Design the wall between a battery bank and the hose lane in a lift platform's chassis. Datums are the floor and the wall's battery face.

Four batteries of 30 kg, 220 mm high, stand against it in a row 688 mm long, and are lifted straight up for exchange. A drag chain lies in the lane, its side 58 mm from the battery face. Its tray joins the wall's lane side, 202 to 232 mm above the floor, along the last 160 mm at the rear. A thin cover lies on top, underside at 252 mm. Its 5.5 mm screw holes are 15 mm from the battery face, on the lane side, at 95 and 300 mm each way from the wall's middle. The cover must come off from above.

On a 10 degree side slope the batteries push with 200 N. Rain gets in. We build 400 a year.

The wall is one folded sheet of 2 mm S235: a web 252 mm high and 710 mm long, so it overlaps the battery row a little, with a 27 mm flange along the top.

The flange points into the lane. Pointing the other way it would overhang the batteries and stop them from being lifted out. At 27 mm it stays 31 mm clear of the chain, and its holes keep 8.5 mm of metal to the edge.

A 2 mm sheet is too thin for a useful M5 thread, so the four holes are 7 mm, for rivet nuts that take the cover's screws from above.

The web is welded to the floor, and both are then painted, because bare S235 would rust in the rain that gets in. The batteries push at half their height, so it bends with 200 N x 110 mm = 22 N m, or 47 MPa over its length, even without help from the cover.

The model, in FreeCAD:

```python
"""Lane wall."""

import math
import FreeCAD as App
import Part
from FreeCAD import Vector

CHASSIS_TOP = 420
RIVET_NUT = {5: (7, 12, 5), 8: (11, 16, 7)}  # hole, length, and the depth at which the thread begins
PAN_T = 3
PAN_Z = 165
PAN_TOP = PAN_Z + PAN_T
LANE_X = 105
LANE_T = 2
LANE_L = 710
LANE_SCREW_X = 90
LANE_SCREWS = (-300, -95, 95, 300)


def polar(centre, radius, angle):
    return centre + Vector(radius * math.cos(angle), 0, radius * math.sin(angle))


height = CHASSIS_TOP - PAN_TOP
y0 = -LANE_L / 2
inner, outer = LANE_T, 2 * LANE_T  # bend radii
bend = Vector(-outer, y0, height - outer)

outside = [polar(bend, outer, a) for a in (0, math.pi / 4, math.pi / 2)]
inside = [polar(bend, inner, a) for a in (math.pi / 2, math.pi / 4, 0)]
foot = Vector(0, y0, 0)
foot_in = Vector(-LANE_T, y0, 0)
lip = Vector(-27, y0, height)
lip_in = Vector(-27, y0, height - LANE_T)

section = Part.Wire([
    Part.LineSegment(foot, outside[0]).toShape(),
    Part.Arc(*outside).toShape(),
    Part.LineSegment(outside[2], lip).toShape(),
    Part.LineSegment(lip, lip_in).toShape(),
    Part.LineSegment(lip_in, inside[0]).toShape(),
    Part.Arc(*inside).toShape(),
    Part.LineSegment(inside[2], foot_in).toShape(),
    Part.LineSegment(foot_in, foot).toShape(),
])
wall = Part.Face(section).extrude(Vector(0, LANE_L, 0))

for y in LANE_SCREWS:
    hole = Part.makeCylinder(RIVET_NUT[5][0] / 2, LANE_T + 2, Vector(LANE_SCREW_X - LANE_X, y, height - LANE_T - 1))
    wall = wall.cut(hole)

result = wall
Part.show(result)
```
